- Seals a flat three-wire lead where it leaves a waterproof servo, and saves it from sharp bends.
- Datum: the case's outer end face, at the lead's centre; x outward, z up.
- Lead: three wires of 1.5 side by side, joined by thin webs.
- Case: a notch 6.2 wide through a 2.15 wall, from z −1.7 to 1.7, open below. Behind the wall is a pocket 9.6 wide, up to z 2.7.
- A flat cover closes the notch at z −1.7. Its O-ring, 0.8 cord, crosses there at about x −1.2 and needs an unbroken face to press on.
- The lead gets tugged and bent in use.
- Mud, water, grease inside; tested at 2 m depth.
- Fitted by hand from below, before the cover.
- 1,500 a year, with little money for tooling.

The rubber has to fill a three-sided notch and become the fourth side of a seal, so it must be squeezed all round. The neck is moulded 6.5 x 3.7 for a notch of 6.2 x 3.4. Closing the cover presses it up, and the O-ring bears on its underside.

NBR stands grease and water. The part is compression-moulded in two plates that part through the lead's middle, with a loose core pin for the hole.

Flanges 1 thick trap the wall from both sides. They are 7.6 wide, so each side overlaps the notch by 0.7 and a tug cannot pull the grommet out. The inner flange also hooks 0.7 further up into the pocket.

Outside, the tail tapers from 7 x 3.7 to 6.1 x 3.1 and ends 5.25 from the case, so the lead bends gradually. The hole follows the ribbon, with each round 1.45 for a 1.5 wire, so it grips.

CAD program (build123d, mm):

```python
"""Grommet. Along x from the case's end face; the lead runs through its middle."""

from build123d import *

LENGTH = 59.5
CORNER_R = 0.5
LOWER_SEAM = 5.2
WIRE_D, WEB_T, LEAD_Z, RIBBON_GRIP, GROMMET_SQUEEZE = 1.5, 0.5, 6.9, 0.05, 0.3
NOTCH_W, NOTCH_H = 6.2, 2 * (LEAD_Z - LOWER_SEAM)
GROMMET_SEAT_X = 27.6
GROMMET_FLANGE_W, GROMMET_FLANGE_H, GROMMET_FLANGE_T, GROMMET_HOOK = 7.6, 4.2, 1, 0.7
GROMMET_ROOT_W, GROMMET_ROOT_H, GROMMET_TIP_W, GROMMET_TIP_H, GROMMET_TIP_X = 7, 3.7, 6.1, 3.1, 35


def ribbon():
    """The section of the lead: three wires and their webs."""
    with BuildSketch() as sketch:
        Rectangle(2 * WIRE_D, WEB_T)
        with GridLocations(WIRE_D, 0, 3, 1):
            Circle((WIRE_D - RIBBON_GRIP) / 2)
    return sketch.sketch


wall = LENGTH / 2 - GROMMET_SEAT_X
with BuildPart() as grommet:
    with BuildSketch(Plane.YZ.offset(GROMMET_FLANGE_T)):
        RectangleRounded(GROMMET_ROOT_W, GROMMET_ROOT_H, CORNER_R)
    with BuildSketch(Plane.YZ.offset(GROMMET_TIP_X - LENGTH / 2)):
        RectangleRounded(GROMMET_TIP_W, GROMMET_TIP_H, CORNER_R)
    loft()
    with BuildSketch(Plane.YZ):
        RectangleRounded(GROMMET_FLANGE_W, GROMMET_FLANGE_H, CORNER_R)
    extrude(amount=GROMMET_FLANGE_T)
    # Neck and inner flange
    with BuildSketch(Plane.YZ):
        Rectangle(NOTCH_W + GROMMET_SQUEEZE, NOTCH_H + GROMMET_SQUEEZE)
    extrude(amount=-wall)
    with BuildSketch(Plane.YZ.offset(-wall)), Locations((0, GROMMET_HOOK / 2)):
        Rectangle(GROMMET_FLANGE_W, NOTCH_H + GROMMET_SQUEEZE + GROMMET_HOOK)
    extrude(amount=-GROMMET_FLANGE_T)
    with BuildSketch(Plane.YZ):
        add(ribbon())
    extrude(amount=GROMMET_TIP_X, both=True, mode=Mode.SUBTRACT)

result = grommet.part
```
